Cover over one wheel's gear train in a small toy, and outer bearing of its axle. Datum: axle; x,y across it, z outward from the toy's middle.

- Case face z 14.9, with 2 mm screws at (8.6,27.4), (−12.4,−5.3) and 2 mm dowels at (12.6,−4.5), (−12.4,17.5).
- Gears, radius and top: (−1.01,19.43) 8.45 to z 17.8, 2.6 to 22; (3.41,10.46) 8.45 to 20.4, 2.6 to 24.6; axle 9.45 to 24, or to 24.6 while its clutch slips.
- Motor at (−7.7,12): pinion radius 2.6; 2 mm shaft to z 22.95.
- 1.5 mm pins at the first two centres end at z 24.4 and 27.4.
- Axle 2 mm, with a 2.15 mm knurl for the wheel that must pass through the lid's bearing; its 6 mm thrust collar ends at z 30.
- Body wall z 30.7 to 32.3, hole 8.2. Wheel hub from z 37.
- Wheel load 110 N at z 38.8; the axle's inner bearing is at z 14.7.
- Greased, 125 rpm; 200,000 a year.

The axle can run straight in the lid if the lid is acetal, which is slippery and saves a bushing. The bearing goes as far out as the hub allows: a journal ends at z 36.7 with a 2.2 mm bore over its last 3 mm, of which the lead-in takes 0.3. The load there is 110 × 24.1/20.65 = 128 N, or 128/(2 × 2.7) = 24 MPa.

Over the gears the lid is a cluster of round domes with 1 mm walls. Each stands about 0.5 mm off its teeth, and they step through three heights with the gears, so the lid stays small. Two bosses hold the pins' outer ends in 1.53 mm bores, and a third covers the motor's shaft.

Inside the journal a step at z 30.15 takes the thrust collar. Outside, a shoulder 0.3 mm short of the body's wall centres the gearbox. Four ears, 1.4 mm thick, take the screws and dowels. The dowels are a press fit, because they set the gears' centres.

The roof under the journal is 2 mm thick, built outward to z 26.9, where the other roofs have 1 mm. The bearing's 128 N acts 9.45 mm above the middle of this roof, and the body's hole gives back 110 N at 5.6 mm, which leaves 128 × 9.45 − 110 × 5.6 = 594 N mm. On a flat ring from radius 4.8 to 9.85, held at its rim, that is about 18 MPa, and acetal yields at about 65. A 1 mm roof would take 128 × 9.95 − 110 × 6.1 = 603 N mm, or about 74 MPa, and give way.

The model, in CadQuery:

```python
"""Gear lid."""

from math import acos, atan2, cos, degrees, hypot, radians, sin, tan
import cadquery as cq

WALL = 1.6
GAP = 0.15
BORE_DRAFT = 0.6
LEAD_IN = 0.3
GRIP = 0.08
SMALL_CLEAR = 2.2
PAD_FACE = (32.3, -6, 27.5, 18.5, 18)
HUB_Y = 33.6
HUB_SUNK = 3.4
MODULE = 0.5
SHIFT = 0.3
LONG_TIP = 0.1
PINION_TEETH, COMPOUND_TEETH, OUTPUT_TEETH = 8, 32, 36
MOTOR_AT, FIRST_BEARING = (-7.7, 12), 48
MOTOR_SHAFT = 2
MOTOR_REACH = 9.4
CASE_IN = 13.55
CASE_OUT = 14.9
LID_SCREWS = [(8.6, 27.4), (-12.4, -5.3)]
LID_DOWELS = [(12.6, -4.5), (-12.4, 17.5)]
DOWEL_D = 2
GEAR_LEVELS = (15.8, 18.4, 21)
CLUTCH_DISC = 0.9
CLUTCH_WEB = 1.5
CLUTCH_CAP = (6, 2)
CLUTCH_FITTED = 4.6
CLUTCH_SEAT = GEAR_LEVELS[2] + CLUTCH_DISC + CLUTCH_WEB
CAP_FOOT = CLUTCH_SEAT + CLUTCH_FITTED
LID_WALL, LID_LOW, LID_MIDDLE, LID_HIGH, LID_EAR, JOURNAL_D, JOURNAL_END = 1, 20.9, 22.3, 24.9, 1.4, 8, HUB_Y + HUB_SUNK - 0.3
AXLE_BORE = 2.2
PIN_FEET, PIN_LENGTHS, PIN_SEAT = (14.4, 15.4), (10, 12), 1.53


def polar(r, angle, about=(0, 0)):
    return about[0] + r * cos(radians(angle)), about[1] + r * sin(radians(angle))


def bearing(a, b):
    return degrees(atan2(b[1] - a[1], b[0] - a[0]))


def centres(teeth):
    return MODULE * (PINION_TEETH + teeth) / 2


FIRST_AT = polar(centres(COMPOUND_TEETH), FIRST_BEARING, MOTOR_AT)
SECOND_AT = polar(centres(OUTPUT_TEETH), bearing((0, 0), FIRST_AT) - degrees(acos((centres(OUTPUT_TEETH) ** 2 + hypot(*FIRST_AT) ** 2 - centres(COMPOUND_TEETH) ** 2) / (2 * centres(OUTPUT_TEETH) * hypot(*FIRST_AT)))))


def cone(d, length, draft=BORE_DRAFT):
    """A round post or core pin, d across at its foot, that narrows toward its end."""
    if draft:
        return cq.Solid.makeCone(d / 2, d / 2 - length * tan(radians(draft)), length)
    return cq.Solid.makeCylinder(d / 2, length)


def tip_radius(teeth):
    """The wheels' tips are long, so that the contact ratio stays over 1.1 with every bore pushed apart."""
    return MODULE * (teeth / 2 + 1 + SHIFT - 0.1) if teeth == PINION_TEETH else MODULE * (teeth / 2 + 1 - SHIFT) + LONG_TIP


def up(d, spots, z0, z1, draft=BORE_DRAFT):
    """Posts or core pins along z, at spots (x, y)."""
    post = cone(d, z1 - z0, draft)
    return (
        cq.Workplane("XY", origin=(0, 0, z0))
        .pushPoints(spots)
        .eachpoint(lambda loc: post.moved(loc), useLocalCoordinates=True)
    )


def lead_in(d, spots, z):
    """The chamfers at the mouths of bores that run up from z."""
    return up(d + 2 * LEAD_IN, spots, z, z + LEAD_IN + 0.1, 45)


def gear_rooms(grow=0):
    """Room for the gears under the lid; grown, it gives the lid's outside."""
    rooms = [(FIRST_AT, COMPOUND_TEETH, LID_LOW), (SECOND_AT, COMPOUND_TEETH, LID_LOW), (MOTOR_AT, PINION_TEETH, LID_LOW),
             (FIRST_AT, PINION_TEETH, LID_MIDDLE), ((0, 0), OUTPUT_TEETH, LID_HIGH), (SECOND_AT, PINION_TEETH, LID_HIGH)]
    body = cq.Workplane("XY")
    for at, teeth, top in rooms:
        roof = grow * (2 if teeth == OUTPUT_TEETH else 1)  # the roof that carries the journal is two walls thick
        body = body.union(up(2 * (tip_radius(teeth) + 0.5 + grow), [at], CASE_OUT, top + roof))
    return body


tops = [foot + length + 0.2 for foot, length in zip(PIN_FEET, PIN_LENGTHS)]
shaft_end = CASE_IN + MOTOR_REACH + 2 * GAP

lid = gear_rooms(LID_WALL)
for at, toward in zip(LID_SCREWS + LID_DOWELS, (FIRST_AT, (0, 0), (0, 0), MOTOR_AT)):
    angle = bearing(at, toward)
    ear = cq.Workplane("XY", origin=(*polar(2, angle, at), CASE_OUT)).slot2D(4 + 4.8, 4.8, angle).extrude(LID_EAR)
    lid = lid.union(ear)
lid = (
    lid.union(up(JOURNAL_D + 0.1, [(0, 0)], LID_HIGH, JOURNAL_END))
    .union(up(JOURNAL_D + 1.6, [(0, 0)], LID_HIGH, PAD_FACE[0] - WALL - 2 * GAP))  # its shoulder centres the gearbox between the body's walls
)
for at, top in zip((FIRST_AT, SECOND_AT), tops):
    lid = lid.union(up(3.8, [at], LID_LOW, top + 1))
lid = (
    lid.union(up(MOTOR_SHAFT + 0.8 + 2 * LID_WALL, [MOTOR_AT], LID_LOW, shaft_end + LID_WALL))
    .cut(gear_rooms())
    .cut(up(MOTOR_SHAFT + 0.8, [MOTOR_AT], LID_LOW - 1, shaft_end))
)
for at, top in zip((FIRST_AT, SECOND_AT), tops):
    lid = lid.cut(up(PIN_SEAT, [at], LID_LOW - 1, top, 0))
lid = (
    lid.cut(up(AXLE_BORE, [(0, 0)], JOURNAL_END - 3, JOURNAL_END, 0))
    .cut(up(4.4, [(0, 0)], LID_HIGH, JOURNAL_END - 3, 1.5))
    .cut(up(CLUTCH_CAP[0] + 0.7, [(0, 0)], LID_HIGH, CAP_FOOT + CLUTCH_CAP[1] + GAP))
    .cut(up(SMALL_CLEAR, LID_SCREWS, CASE_OUT, CASE_OUT + LID_EAR, 0))
    .cut(up(DOWEL_D - GRIP, LID_DOWELS, CASE_OUT, CASE_OUT + LID_EAR, 0))
    .cut(lead_in(AXLE_BORE, [(0, 0)], JOURNAL_END - 3))
    .cut(lead_in(PIN_SEAT, [FIRST_AT], LID_MIDDLE))
    .cut(lead_in(PIN_SEAT, [SECOND_AT], LID_HIGH))
    .cut(lead_in(DOWEL_D, LID_DOWELS, CASE_OUT))
)

result = lid
```
